The air-intake cover on a machine's roof faces the tractor, and its end on that side must keep out driving rain and wheel spray, carry one electrical socket and come off for reaching the filter mats inside. The opening is symmetric, 632 mm wide at the roof and 441 mm at its top, 236 mm up; behind it a 6 mm frame has M6 threads at the middle, 200 mm up, and on each side at 218 mm (198 up), 248 mm (125 up) and 279 mm (48 up), with one M8 thread in the middle at 159 mm. The frame stops 3 mm above the roof, and it is open behind the socket. The socket has an M22 neck and sits 235 mm left of the middle, seen from outside, and 55 mm up; water that gets in must find its way out over the roof. Sixty a year.

Spray comes straight at this end, so it has no vents at all: it is a flat 2 mm plate of DC01, cut by laser and powder coated. Nothing needs folding, since the 6 mm frame behind stiffens it through eight screws.

The outline follows the opening with about 1 mm to spare along the sloping sides and the top, enough for the coat and for lifting the plate out by hand. Its lower edge stops 3 mm above the roof. That slit lets water run out, and the plate never stands in a puddle.

The screw holes are 6.6 mm for M6 and 9 mm for M8, so the plate can settle in the opening before it is tightened. A 22.5 mm hole takes the socket's neck, and the socket's own panel nut holds it.

CAD program (FreeCAD, mm):

```python
"""Cowl front. Shut against driving rain and the tractor's spray; it carries the socket of fans and signal tower."""

import FreeCAD as App
import Part
from FreeCAD import Vector
from math import cos, radians, tan

Y = Vector(0, 1, 0)
SIDES = (1, -1)  # right, left
CLEAR = {3: 3.4, 4: 4.5, 5: 5.5, 6: 6.6, 8: 9, 10: 11, 12: 13.5, 16: 17.5, 20: 20.5, 22: 22.5}  # holes for screws
SHEET = 2
COWL_H = 238
COWL_X = 222
COWL_LEAN = 22
COWL_BASE = COWL_X + COWL_H * tan(radians(COWL_LEAN))
COWL_SCREWS = [(0, 200), *[(s * x, z) for s in SIDES for x, z in ((218, 198), (248, 125), (279, 48))]]
COWL_LOCK_Z = 159
COWL_DRAIN = 3  # the cowl's ends stand this far off the hood, and water runs out under them
ROOF_SOCKET_X = 235
COWL_SOCKET_Z = 55


def mirrored(points):
    """The right half of a symmetric outline, completed by its left half."""
    return [*points, *[(-x, z) for x, z in points[::-1]]]


def along(points, start, end):
    """Extrudes an (x, z) outline along y."""
    corners = [Vector(x, start, z) for x, z in points]
    face = Part.Face(Part.makePolygon([*corners, corners[0]]))
    return face.extrude(Y * (end - start))


def drill(shape, d, points, way, depth):
    return shape.cut([Part.makeCylinder(d / 2, depth, Vector(*p), way) for p in points])


def cowl_outline(gap):
    """The upper cover's end, that far inside its outer face."""
    side = gap / cos(radians(COWL_LEAN))
    return COWL_BASE - side, COWL_X - side + gap * tan(radians(COWL_LEAN)), COWL_H - gap


def cowl_plate():
    base, top, high = cowl_outline(SHEET + 1)
    plate = along(mirrored([(base - COWL_DRAIN * tan(radians(COWL_LEAN)), COWL_DRAIN), (top, high)]), -SHEET, 0)
    # the two upper corners, across the sheet
    corners = [
        e for e in plate.Edges
        if abs(e.CenterOfMass.z - high) < 1e-4 and abs(e.CenterOfMass.y + SHEET / 2) < 1e-4
    ]
    plate = plate.makeFillet(3, corners)
    plate = drill(plate, CLEAR[6], [(x, 0, z) for x, z in COWL_SCREWS], -Y, SHEET)
    return drill(plate, CLEAR[8], [(0, 0, COWL_LOCK_Z)], -Y, SHEET)


result = drill(cowl_plate(), CLEAR[22], [(-ROOF_SOCKET_X, 0, COWL_SOCKET_Z)], -Y, SHEET)
Part.show(result)
```
